A rubber bellows seals the moving cutter of a mower to the underside of its body, and this piece clamps the bellows' upper lip there against a hose's jet. With the datum on the cutter's axis at that flat underside, the lip is 1.5 mm thick and ends at radius 49.5; a bead on it at radius 48.3, 2 mm wide, makes it 3 mm high and needs a squeeze of 0.7 mm. The folds below reach out to radius 46 and must move freely, while six holes for 3.5 mm screws wait in the body at radius 55.5, evenly spaced. There is free room out to radius 67 and 25 mm down; 100,000 a year.

Rubber seals by a set squeeze, not by how hard someone turns a screwdriver. So the ring has two levels. Its outer land lies flat on the body and stops the screws. Its inner seat is 2.3 mm lower, and the 3 mm bead is squeezed by exactly 0.7 mm.

The screws are 55.5 mm apart, and between them the ring must not sag away from the bead. Glass-filled nylon is stiff enough in a section 2.5 mm thick, and the step between the levels acts as a rib all the way round.

The bore has a radius of 47 mm, 1 mm clear of the folds, yet reaches inward past the whole bead. The step's inner wall, at radius 50, surrounds the lip with 0.5 mm of play and centres it during assembly. Outside, the ring ends at radius 60.5, enough to seat the screw heads round their 3.9 mm holes.

It is open from both faces, so two mould halves make it.

The model, in FreeCAD:

```python
"""Bellows ring. It squeezes the upper lip's bead under the mower's body.

z points up along the cutter's axis; the body's flat underside lies at z = 113.
"""

import math
import FreeCAD as App
import Part
from FreeCAD import Vector

DISC_X = -100
DIAL_X = -46
DIAL_Y = -55
CLEAR = 3.9
BAY_Z = 113
BELLOWS_R = (36.5, 45.5)
LIP_R = (23.2, 49.5)
CLAMP_R = 55.5
BEAD_H = 3
BEAD_SQUEEZE = 0.7
CAM_WAY = math.degrees(math.atan2(DIAL_Y, DIAL_X - DISC_X))   # bearing of the first screw hole, toward the mower's cutting-height dial


def polar(r, degrees):
    return r * math.cos(math.radians(degrees)), r * math.sin(math.radians(degrees))


def section(points):
    """A profile of (radius, z), to revolve about z."""
    corners = [Vector(r, 0, z) for r, z in points]
    return Part.Face(Part.makePolygon(corners + corners[:1]))


CLAMP_SCREWS = [polar(CLAMP_R, CAM_WAY + 60 * k) for k in range(6)]
CLAMP_T = 2.5

bore, seat, edge = BELLOWS_R[1] + 1.5, BAY_Z - BEAD_H + BEAD_SQUEEZE, LIP_R[1] + 0.5
clamp = section([
    (bore + 0.1, seat - CLAMP_T),
    (edge + 1.7, seat - CLAMP_T),
    (edge + 2, BAY_Z - CLAMP_T),
    (CLAMP_R + 5, BAY_Z - CLAMP_T),
    (CLAMP_R + 5.05, BAY_Z),
    (edge + 0.1, BAY_Z),
    (edge, seat),
    (bore, seat),
]).revolve(Vector(0, 0, 0), Vector(0, 0, 1), 360)
clamp = clamp.cut([Part.makeCylinder(CLEAR / 2, CLAMP_T, Vector(x, y, BAY_Z - CLAMP_T)) for x, y in CLAMP_SCREWS])

result = clamp
Part.show(result)
```
